Where a cable harness crosses a robot's upper joint, a sheet-steel bracket holds it down on the arm, and something soft must grip the cables inside it. The bracket encloses a space 100 wide, 73 high and 56 long over a flat pad. The bundle is 35 across, and its centre runs midway between the bracket's walls, 36 above the pad. Fabric sleeves 62 across end against the gripping piece from both sides. The pad has two round pockets, 22 across and 4 deep, 9 and 91 from one wall. The joint swings all day and tugs at the cables, in a place with oil and dust. The harness is already plugged in when this piece goes on. 1,500 a year.

I want one soft block that fills the bracket and is squeezed by it, so no screw touches the cables. It is cut by water jet from a 20 mm slab of NBR, which stands oil and needs no mould.

The block is 100 wide and 74.5 high in a space of 73. Screwing the bracket down therefore presses it by 1.5 and closes it round the bundle. The eye is 34 for a bundle of 35, so it already grips before that.

A slit 1 mm wide runs from the eye to the lower edge, because the block has to go over cables whose ends are fixed. The pad then covers the slit from below.

Two tongues, 8 wide and 3 long, drop into the pad's pockets and stop the block sliding along with the cables. Across its corners a tongue of 8 × 20 measures 21.5, which just enters a 22 pocket.

CAD program (CadQuery, mm):

```python
"""Clamp liner. A rubber block that is slit to go round the bundle, between its two sleeves; the clamp presses it shut.
The bracket's walls stand at x = -17 and x = 83, the pad's face is y = 0, and the cables run along z."""

import cadquery as cq

CLAMP_SCREWS = (-32, 98)
LINER_PEGS = (-8, 74)  # two tongues of the clamp's liner sit in the arm
CLAMP_HIGH = 74
CLAMP_THICK = 2
LINER_THICK = 20
SLEEVE_SPOT = (33, 36)
LINER_EYE = 34
LINER_SQUEEZE = 1.5

left = CLAMP_SCREWS[0] + 14 + CLAMP_THICK / 2
right = CLAMP_SCREWS[1] - 14 - CLAMP_THICK / 2
top = CLAMP_HIGH - CLAMP_THICK / 2 + LINER_SQUEEZE
x, y = SLEEVE_SPOT
tongues = [(peg + u, v) for peg in LINER_PEGS for u, v in ((-4, 0), (-4, -3), (4, -3), (4, 0))]

result = (
    cq.Workplane("XY")
    .polyline([(left, 0), *tongues, (right, 0), (right, top), (left, top)])
    .close()
    .extrude(LINER_THICK)
    .edges("|Z and >Y")
    .fillet(3)
)

eye = cq.Workplane("XY").center(x, y).circle(LINER_EYE / 2).extrude(LINER_THICK)
slit = cq.Workplane("XY").center(x, (y - 1) / 2).rect(1, y + 1).extrude(LINER_THICK)

result = result.cut(eye).cut(slit)
```
